This is the outer shell of a toy robot's left thigh. From the hip axis, x points outward, y rearward and z up; an inner shell meets it at x = 0.

The knee post crosses at y = 0, z = −43.5, 4.8 mm thick at x = 0 and 5.0 mm at x = 6.85, where the boot's cheek stands; the boot leaves 14 mm of radius there. It carries up to 110 N, shared by both shells. A link 3 mm thick (x ±1.5) and 4.5 mm deep runs along y = 17 and slides 3.5 mm each way. Its upper eye, 7.2 mm across and 4 mm thick (x ±2), sits on a 4 mm steel pin that ends at x = 3.3; from (y, z) = (17, 0) the pin swings 12° each way about the hip axis. At (y, z) = (8.8, 3.3) and (9.8, −13) the inner shell has 4.4 mm screw bosses, at (−4, −24) a 2.2 mm hole. An 8.4 mm screw head on the hip axis reaches x = 0. Two 0.8 mm wires pass inside. A trim cover needs a flat 26 mm across, centred at (9.5, 10, −6), facing 13° upward. Yearly: 100,000.

The shell is a coloured ABS moulding with walls of 1.7 mm, hollow for the wires, the hip screw and the link's upper eye with its pin. At the top, a drum of 17 mm radius encloses the hip and both screws and ends in the leaning flat for the cover.

Two tubes 7.2 mm outside take the screws from the outer side, over 1.5 mm floors. Each ends in a collar that reaches 1 mm over the inner shell's boss, and a 2 mm dowel enters the hole lower down. Collars and dowel line the halves up and carry shear between them.

Toward the knee the shell narrows to a tongue with its face at x = 6.7, 0.15 mm from the boot's cheek, and a radius of 13 mm, 1 mm inside the boot's pocket. Its bore follows the post's taper with 0.2 mm of play across. Half the load bears on 6.7 × 4.9 mm: 55 / 33 = 1.7 MPa.

A slot in the back clears the link by 0.4 mm at its side. At the end of the swing the link's eye passes the upper screw's tube with 0.6 mm to spare. The raised panel and stud are decoration.

The model, in FreeCAD:

```python
"""Left thigh outer."""

import math
import FreeCAD as App
import Part
from FreeCAD import Vector

THIGH_WALL = 1.7
DRAFT = 0.75  # degrees, on bosses and ribs
PLAY = 0.1  # a side, between mouldings that nest
CLOSE_RUN = 0.2
CLEAR_D = 2.5
BOSS_D = 4.4
WELL_D, WELL_OUTSIDE, WELL_FLOOR = 4.8, 7.2, 1.5
HIP_Z = 131
KNEE_Z = 87.5
THIGH_L = HIP_Z - KNEE_Z
LINK_Y = 17
LINK_DEPTH = 4.5
LINK_T = 3
KNEE_POST_D = 4.6
DRUM_AT, DRUM_R = (9, -4), 17
DRUM_FACE, DRUM_FACE_R, DRUM_LEAN = (9.5, 10, -6), 13.2, 13
THIGH = [(-43, -8.5, 11, 9, 2.8), (-38, -9.8, 12.7, 10, 2.8), (-33, -10.4, 15.8, 10.7, 2.8), (-27, -11.2, 18.5, 11.2, 2.8),
         (-19, -11.2, 18.5, 11.2, 2.7), (-12.5, -9.3, 17, 10.3, 2.6), (-8, -5, 15, 7.5, 2.5)]
THIGH_PANEL = [(-6, -16), (-6.5, -22.5), (15, -28.3), (15.5, -21)]
THIGH_STUD = [(-4.9, -17.4, 1), (-0.7, -18.7, 1), (-1.4, -21, 1), (-5.6, -19.7, 1)]
TONGUE_R, TONGUE_X, TONGUE_TOP = 13, 6.7, -29
THIGH_SCREWS, THIGH_DOWEL = [(8.8, 3.3), (9.8, -13)], (-4, -24)
CHEEK_X = TONGUE_X + 0.15


def tan(degrees):
    return math.tan(math.radians(degrees))


def outline(corners, lay):
    """A closed wire through corners (u, v) or (u, v, radius); lay(u, v) puts them in space."""
    points, runs = [lay(*corner[:2]) for corner in corners], []
    for k, (point, corner) in enumerate(zip(points, corners)):
        if len(corner) < 3 or corner[2] <= 0:
            runs.append([point])
            continue
        back, on = (points[k - 1] - point).normalize(), (points[(k + 1) % len(points)] - point).normalize()
        half, r = math.acos(back.dot(on)) / 2, corner[2]
        runs.append([point + back * (r / math.tan(half)), point + (back + on).normalize() * (r / math.sin(half) - r), point + on * (r / math.tan(half))])
    edges = []
    for run, following in zip(runs, runs[1:] + runs[:1]):
        if len(run) > 1:
            edges.append(Part.Arc(*run).toShape())
        edges.append(Part.LineSegment(run[-1], following[0]).toShape())
    return Part.Wire(edges)


def grown(corners, by):
    """The same corners with every side moved outward."""
    points, moved = [Vector(corner[0], corner[1], 0) for corner in corners], []
    sense = math.copysign(1, sum(a.cross(b).z for a, b in zip(points, points[1:] + points[:1])))
    for k, (point, corner) in enumerate(zip(points, corners)):
        a, b = (point - points[k - 1]).normalize(), (points[(k + 1) % len(points)] - point).normalize()
        spot = point + (a + b).cross(Vector(0, 0, sense)) * (by / (1 + a.dot(b)))
        moved.append((spot.x, spot.y, *(max(r + by * math.copysign(1, sense * a.cross(b).z), 0.2) for r in corner[2:] if r)))
    return moved


def slab(corners, start, end, draft=DRAFT):
    """A prism along x; it has these corners (y, z) at start, and widens toward end by the draft."""
    near = outline(corners, lambda y, z: Vector(start, y, z))
    far = outline(grown(corners, abs(end - start) * tan(draft)), lambda y, z: Vector(end, y, z))
    return Part.makeLoft([near, far], True, True)


def turned(at, corners):
    """A solid of revolution about x from corners (radius, place along the axis, and a fillet radius if any)."""
    profile = Part.Face(outline(corners, lambda r, h: Vector(h, at[0], at[1] + r)))
    return profile.revolve(Vector(0, at[0], at[1]), Vector(1, 0, 0), 360)


def pin(at, d, start, end, draft=DRAFT, lead=0):
    """A round post or hole, d across at start, that widens toward end by the draft; lead chamfers a post's tip."""
    step = math.copysign(abs(lead), end - start)
    tip = [(d / 2 - lead, start), (d / 2, start + step)] if lead else [(d / 2, start)]
    return turned(at, [(0, start), *tip, (d / 2 + abs(end - start - step) * tan(draft), end), (0, end)])


def well(at, face, mouth):
    """The bore for a screw and its head, in a tube that ends at face."""
    way = math.copysign(1, mouth - face)
    seat = face + way * WELL_FLOOR
    return turned(at, [(0, face - way), (CLEAR_D / 2, face - way), (CLEAR_D / 2, seat), (WELL_D / 2 - 0.1, seat), (WELL_D / 2 - 0.1 + abs(mouth - seat) * tan(DRAFT), mouth), (0, mouth)])


def collar(at, face, way):
    """The ring on the end of a well that takes the boss and lines the two halves up."""
    bore, outside = BOSS_D / 2 + PLAY, WELL_OUTSIDE / 2 - 0.1
    return turned(at, [(bore, face - 0.5 * way), (outside, face - 0.5 * way), (outside, face + way), (bore + 0.3, face + way), (bore, face + 0.6 * way)])


def spaced(lengths, count):
    """Index and share of count places at even steps along a chain of lengths."""
    run = [0]
    for length in lengths:
        run.append(run[-1] + length)
    places, i = [], 0
    for k in range(count):
        s = run[-1] * k / (count - 1)
        while i < len(lengths) - 1 and run[i + 1] <= s:
            i += 1
        places.append((i, (s - run[i]) / lengths[i]))
    return places


def blend(a, b, share):
    return tuple(u + (v - u) * share for u, v in zip(a, b))


def strides(rows):
    return [math.hypot(b[0] - a[0], max(abs(v - u) for u, v in zip(a[1:4], b[1:4]))) for a, b in zip(rows, rows[1:])]


def faired(rows):
    """Close rows on curves that pass through the given ones and never overshoot them."""
    steps = strides(rows)
    rates = [[(v - u) / h for u, v in zip(a, b)] for a, b, h in zip(rows, rows[1:], steps)]
    slopes = [rates[0], *([2 * p * q / (p + q) if p * q > 0 else 0 for p, q in zip(a, b)] for a, b in zip(rates, rates[1:])), rates[-1]]
    return [tuple((1 + 2 * t) * (1 - t) ** 2 * a + t * (1 - t) ** 2 * steps[k] * p + t * t * (3 - 2 * t) * b + t * t * (t - 1) * steps[k] * q
                  for a, b, p, q in zip(rows[k], rows[k + 1], slopes[k], slopes[k + 1])) for k, t in spaced(steps, 900)]


def arch(y0, y1, deep, n, lean):
    """Points across a half shell, from just under one rim to the other. Fullness 2 is an ellipse, 5 nearly square; the sides lean in for draft."""
    top, fine = (y0 + y1) / 2, [(y1 + 0.7 * lean, -0.7)]
    for k in range(241):
        angle = math.radians(k * 0.75)
        c, s = math.cos(angle), math.sin(angle)
        c, s = math.copysign(abs(c) ** (2 / n), c), abs(s) ** (2 / n) * (0 < k < 240)
        reach = y1 - top if c > 0 else top - y0
        fine.append((top + (reach - min(lean * deep, 0.5 * reach) * s) * c, deep * s))
    fine.append((y0 - 0.7 * lean, -0.7))
    return [blend(fine[i], fine[i + 1], t) for i, t in spaced([math.dist(a, b) for a, b in zip(fine, fine[1:])], 17)]


def body(rows, wall=0.0):
    """One half of a smooth body, lofted through rows along z. It rises toward +x from its seam.
    With a wall it is the room inside, which reaches past the seam; with a negative wall it stands proud."""
    fine, inset, pick = faired(rows), max(wall, 0), min if wall >= 0 else max
    first, last, wires = rows[0][0] + inset, rows[-1][0] - inset, []
    for i, t in spaced(strides(fine), 23):
        z = first + (blend(fine[i], fine[i + 1], t)[0] - rows[0][0]) * (last - first) / (rows[-1][0] - rows[0][0])
        k = min(max(sum(row[0] < z for row in fine) - 1, 0), len(fine) - 2)
        a, b = fine[k], fine[k + 1]
        near = [blend(a, b, (z - a[0]) / (b[0] - a[0])), *(row for row in fine if abs(row[0] - z) < abs(wall))]
        less = [math.copysign(math.sqrt(max(wall ** 2 - (row[0] - z) ** 2, 0)), wall) for row in near]
        sizes = [sign * pick(sign * row[j] - d for row, d in zip(near, less)) for j, sign in ((1, -1), (2, 1), (3, 1))]
        steep = min(math.hypot(1, max(abs(b[j] - a[j]) for j in (1, 2)) / (b[0] - a[0])), 4)
        tilt = tan(1.2) * (2 * z - first - last) / (last - first)  # draft on the two ends
        points = [Vector(up, y, z - tilt * up) for y, up in arch(*sizes, near[0][4], tan(1.5) * steep)]
        curve = Part.BSplineCurve()
        curve.interpolate(Points=points, Parameters=[float(k) for k in range(17)])
        wires.append(Part.Wire([curve.toShape(), Part.LineSegment(points[-1], points[0]).toShape()]))
    low = -0.3 if wall > 0 else 0
    return Part.makeLoft(wires, True, False, False, 8).common(Part.makeBox(40, 80, 80, Vector(low, -40, -65)))


KNEE = (0, -THIGH_L)


def rim(r, centre, lean=0):
    """A circle that faces +x, leaning up by some degrees."""
    circle = Part.makeCircle(r)
    turn = App.Rotation(Vector(0, 1, 0), -lean) * App.Rotation(Vector(1, 1, 1), 120)
    circle.Placement = App.Placement(centre, turn)
    return Part.Wire([circle])


def thigh_body(wall=0.0):
    """Hip drum, thigh and knee tongue of the outer half."""
    low, r, flat = -0.3 if wall > 0 else 0, DRUM_R - wall, TONGUE_X - wall
    thigh = body(THIGH, wall)
    if not wall:
        thigh = thigh.fuse(body(THIGH, -0.4).common(slab(THIGH_PANEL, 2, 14, -1)))
        thigh = thigh.fuse(body(THIGH, -0.8).common(slab(THIGH_STUD, 8, 14, -1)))
    top = TONGUE_TOP + wall
    thigh = thigh.cut(slab([(-30, -70), (30, -70), (30, top), (-30, top)], flat, 20, 2))
    thigh = thigh.fuse(turned(KNEE, [(0, low), (TONGUE_R - wall, low), (TONGUE_R - wall - 0.15, flat, 0.5), (0, flat)]))
    normal = Vector(1, 0, tan(DRUM_LEAN)).normalize()
    rims = [rim(r, Vector(low, *DRUM_AT)),
            rim(r - 1.1, Vector(4.8, DRUM_AT[0] + 0.3, DRUM_AT[1] - 0.6), DRUM_LEAN / 2),
            rim(DRUM_FACE_R - 0.3 * wall, Vector(*DRUM_FACE) - normal * wall, DRUM_LEAN)]
    return thigh.fuse(Part.makeLoft(rims, True, False, False, 8)).removeSplitter()


def link_way():
    """The slot for the link in the back of the thigh."""
    rear = LINK_Y + LINK_DEPTH / 2 + 0.6
    return slab([(9.5, -37.2), (rear, -37.2), (rear, -14), (14, -14)], LINK_T / 2 + 0.4, -1, 2)


def make_left_thigh_outer():
    room = thigh_body(THIGH_WALL)
    room = room.cut([pin(KNEE, KNEE_POST_D + 2.8, -1, TONGUE_X), pin(THIGH_DOWEL, 3, -1, 14), *(pin(at, WELL_OUTSIDE, -1, 14) for at in THIGH_SCREWS)])
    shell = thigh_body().cut(room)
    shell = shell.fuse([pin(THIGH_DOWEL, 2, -2.5, 0.5, lead=0.3), *(collar(at, 0, -1) for at in THIGH_SCREWS)])
    knee_hole = pin(KNEE, KNEE_POST_D + CLOSE_RUN, -CHEEK_X, CHEEK_X)
    shell = shell.cut([knee_hole, link_way(), *(well(at, 0, 14) for at in THIGH_SCREWS)])
    return shell.removeSplitter()


result = make_left_thigh_outer()
Part.show(result)
```
